A stepper motor's rotor has six toothed steel cups, each 10.5 mm long, built up from sheets. Please design the sheet; we use 12 million a year.

The motor makes 200 steps a turn with two phases, so the tooth pattern must repeat 50 times. The stator around it is made of sheets too, with a 35 mm bore and 0.07 mm of air on each side of the rotor. Its own tooth gaps are 1.25 mm wide. The cups press on a shaft with a knurl ground to 14 mm, and each passes on 0.5 N m. Ring magnets, 32 mm outside and 14.6 mm inside, lie against the cups' ends. A cup must hold together before it reaches the shaft. The field alternates at up to 333 Hz.

Because of the alternating field I choose insulated silicon steel, M400-50A, 0.5 mm thick; 21 sheets make a cup. The stator's 35 mm bore leaves a disc of just the right size, so the same progressive die punches this sheet from it, and its steel is nearly free.

The finished diameter is 34.86 mm, ground once the cups are on the shaft, since punched edges alone wouldn't keep a 0.07 mm gap even. Fifty gaps, 1.25 mm wide and 0.95 mm deep with round bottoms, leave teeth about 0.94 mm wide. The gaps are over twice as wide as the sheet is thick, so their punches last.

The bore is 13.93 mm and grips the knurl by 0.07 mm. Four dimples, 2 mm across and 0.25 mm deep, lie 11.5 mm from the axis, well clear of bore and teeth. Each peg is 0.02 mm larger than the pit it enters, and that holds the cup together. On a cup's last sheet the pegs would hold the magnet 0.25 mm off, so only 20 of the 21 sheets are as drawn here. The last is a second kind, with four 2 mm holes punched right through in place of the dimples; they take the pegs of the sheet before and leave the cup's end flat.

The model, in FreeCAD:

```python
"""Rotor lamination."""

import FreeCAD as App
import Part
from FreeCAD import Vector

SHEET = 0.5
ROTOR_TEETH = 50
BORE, AIR_GAP = 35, 0.07
GAP_W, GAP_DEPTH = 1.25, 0.95  # between teeth
DIMPLE_D, DIMPLE_H, DIMPLE_GRIP = 2, 0.25, 0.02  # interlocks
ROTOR_DIMPLES = 11.5
CORE_D = 14
CORE_GRIP = 0.07
ROTOR_D = BORE - 2 * AIR_GAP
TOOTH_PITCH = 360 / ROTOR_TEETH


def polar_array(shape, start, count):
    """Copies of the shape, evenly spaced around the Z axis."""
    return [
        shape.rotated(Vector(0, 0, 0), Vector(0, 0, 1), start + i * 360 / count)
        for i in range(count)
    ]


# turned half a pitch, so that the seam falls in a gap
sheet = Part.makeCylinder(ROTOR_D / 2, SHEET).rotated(
    Vector(0, 0, 0), Vector(0, 0, 1), TOOTH_PITCH / 2
)
core = Part.makeCylinder((CORE_D - CORE_GRIP) / 2, SHEET)

# round at the root, open at the rim
r = GAP_W / 2
x_root = ROTOR_D / 2 - GAP_DEPTH
x_open = ROTOR_D / 2 + GAP_DEPTH
p1 = Vector(x_root + r, r, 0)
p2 = Vector(x_root + r, -r, 0)
p3 = Vector(x_open, -r, 0)
p4 = Vector(x_open, r, 0)
outline = Part.Wire([
    Part.Arc(p1, Vector(x_root, 0, 0), p2).toShape(),
    Part.LineSegment(p2, p3).toShape(),
    Part.LineSegment(p3, p4).toShape(),
    Part.LineSegment(p4, p1).toShape(),
])
gap = Part.Face(outline).extrude(Vector(0, 0, SHEET))
gaps = polar_array(gap, TOOTH_PITCH / 2, ROTOR_TEETH)

dimple = Part.makeCylinder(DIMPLE_D / 2, DIMPLE_H, Vector(ROTOR_DIMPLES, 0, 0))
dimples = polar_array(dimple, 45, 4)

bump = Part.makeCylinder(
    (DIMPLE_D + DIMPLE_GRIP) / 2, DIMPLE_H, Vector(ROTOR_DIMPLES, 0, SHEET)
)
bumps = polar_array(bump, 45, 4)

result = sheet.cut([core] + gaps + dimples).fuse(bumps)
Part.show(result)
```
